- Drives the twist of a robot's upper arm, ±45° at 90° a second.
- Datum: the front face of the gear motor, distances along its shaft.
- Shaft: 6 mm, 19 mm long, with a flat 2.5 mm from the axis that begins at 4 mm.
- Mating gear: 44 teeth of module 0.8, 20°, on an axis 24.4 mm away. Its teeth lie from 11.8 to 19.8 mm.
- Room: from 4.8 mm, where the motor's plate ends, to 20.2 mm, where a fixed ring begins. Round the teeth there is a bore of 17 mm.
- Torque at the gear: 5 N m continuous, 10 N m peak.
- Closed housing, greased once at assembly.
- 40 a year.

The centre distance settles the tooth count: 2 × 24.4 / 0.8 - 44 = 17. The teeth are 8 mm wide, like the gear's, and 15.2 mm over their tips, which leaves 0.9 mm in the bore.

At peak the pinion passes 10 × 17/44 = 3.9 N m, or 570 N at the teeth. Root stress is about 570 / (8 × 0.8 × 0.30) = 300 MPa, so I choose 42CrMo4 with hardened teeth.

A hub continues 6 mm toward the motor. At 11.4 mm it is just under the 11.6 mm root circle, so the hob runs out freely over it. Overall length is 14 mm.

The bore is broached with a flat 2.52 mm from the axis, which carries the torque. An M3 set screw in the hub presses on the shaft's flat and only keeps the pinion from sliding.

CAD program (FreeCAD, mm):

```python
"""Twist pinion. z = 0 is the toothed end, 19.8 mm from the motor's front face, and z points back to the motor."""

import math
import FreeCAD as App
import Part
from FreeCAD import Vector

BACKLASH = 0.07  # of the module, on each gear


def teeth(module, count):
    """Involute teeth of 20 degrees, one of them on +x."""
    pitch = module * count / 2
    base, tip, root = pitch * math.cos(math.radians(20)), pitch + module, pitch - 1.25 * module

    def involute(r):
        a = math.acos(min(base / r, 1))
        return math.tan(a) - a

    def half(r):
        return (math.pi / 2 - BACKLASH) / count + involute(pitch) - involute(r)

    def point(r, a):
        return Vector(r * math.cos(a), r * math.sin(a), 0)

    low, edges = max(base, root), []
    mid = (low + tip) / 2
    for k in range(count):
        a, b = 2 * math.pi * k / count, 2 * math.pi * (k + 1) / count
        if low > root:
            edges.append(Part.LineSegment(point(root, a - half(low)), point(low, a - half(low))).toShape())
        edges.append(Part.Arc(point(low, a - half(low)), point(mid, a - half(mid)), point(tip, a - half(tip))).toShape())
        edges.append(Part.Arc(point(tip, a - half(tip)), point(tip, a), point(tip, a + half(tip))).toShape())
        edges.append(Part.Arc(point(tip, a + half(tip)), point(mid, a + half(mid)), point(low, a + half(low))).toShape())
        if low > root:
            edges.append(Part.LineSegment(point(low, a + half(low)), point(root, a + half(low))).toShape())
        edges.append(Part.Arc(point(root, a + half(low)), point(root, (a + b) / 2), point(root, b - half(low))).toShape())
    return Part.Face(Part.Wire(edges))


GEAR_MOTORS = {52: (52, 105, 52, 32, 40, 5, 4, 12, 30, 4), 42: (42, 100, 48, 22, 35, 3, 4, 10, 25, 3), 28: (28, 66, 32, 16, 22, 3, 2, 6, 19, 0)}
TWIST_MODULE = 0.8
TWIST_PINION = 17
TWIST_W = 8
TWIST_FLAT = 2.52

pinion = teeth(TWIST_MODULE, TWIST_PINION).extrude(Vector(0, 0, TWIST_W))
pinion = pinion.fuse(Part.makeCylinder(5.7, TWIST_W + 6)).removeSplitter()

bore = Part.makeCylinder(GEAR_MOTORS[28][7] / 2, TWIST_W + 6)
# the flat carries the torque, the set screw only locates
bore = bore.cut(Part.makeBox(2, 8, TWIST_W + 6, Vector(TWIST_FLAT, -4, 0)))
pinion = pinion.cut(bore)

# M3 set screw, through the wall into the bore
screw = Part.makeCylinder(3 / 2, 4 + 1, Vector(5.7 - 4, 0, TWIST_W + 3), Vector(1, 0, 0))
pinion = pinion.cut(screw)

result = pinion
Part.show(result)
```
